A guide hook leads the hose off a reel and has to come off before the reel can be lifted out; this part stays on the frame and holds it. Measured along from the front foot and up from the floor, the 28 mm frame tube passes 298 mm along at 689 mm up, climbing at about 50 degrees. The hook's 4 mm tab lies against the part with two M5 screws, at 313 and 329 mm along, both 689 mm up. The tube's inner flank is 136 mm from the trolley's middle plane, and the reel's cage slides past at 127 mm. The hose may pull with 500 N, at an eye up to 54 mm from the screws. We need 150 a year.

Only 9 mm lie between the tube and the passing cage. A laser-cut plate of 5 mm 304 on the tube's inner flank leaves 4 mm free, so it can stay welded on while the reel comes out.

It is threaded itself, because a nut behind it would be hard to reach beside the tube. Five millimetres give an M5 about six turns. At worst 500 N × 54 mm load the two screws, 16 mm apart, with some 1.7 kN each from the moment and 0.25 kN from the pull; on 5 × 5 mm of plate that is under 80 MPa.

The front edge slants with the tube, so a straight weld runs along it. The lower edge is 53 mm long, the upper 37, and 5.5 mm of plate remain behind the last hole. The rear corners are rounded to 4 mm.

The part in CadQuery (millimetres):

```python
"""Hook lug. x runs along from the front foot, y up from the floor, and z outward from the tab's face, 131 mm from the trolley's middle plane, to the tube."""

import cadquery as cq

HOOK_LUG_T = 5
HOOK_SCREW_X = (313, 329)
HOOK_SCREW_Z = 689
HOOK_SCREW_D = 5


def rounded(corners, thickness):
    """A plate from (x, y, corner radius) rows."""
    plate = cq.Workplane("XY").polyline([corner[:2] for corner in corners]).close().extrude(thickness)
    for x, y, radius in corners:
        if radius:
            plate = plate.edges(cq.selectors.NearestToPointSelector((x, y, thickness / 2))).fillet(radius)
    return plate


low, high, end = HOOK_SCREW_Z - 9, HOOK_SCREW_Z + 9, HOOK_SCREW_X[1] + 8
lug = rounded([(end - 53, low, 1), (end, low, 4), (end, high, 4), (end - 37, high, 2)], HOOK_LUG_T)

result = (
    lug.faces(">Z")
    .workplane(origin=(0, 0, HOOK_LUG_T))
    .pushPoints([(x, HOOK_SCREW_Z) for x in HOOK_SCREW_X])
    .hole(HOOK_SCREW_D)
)
```
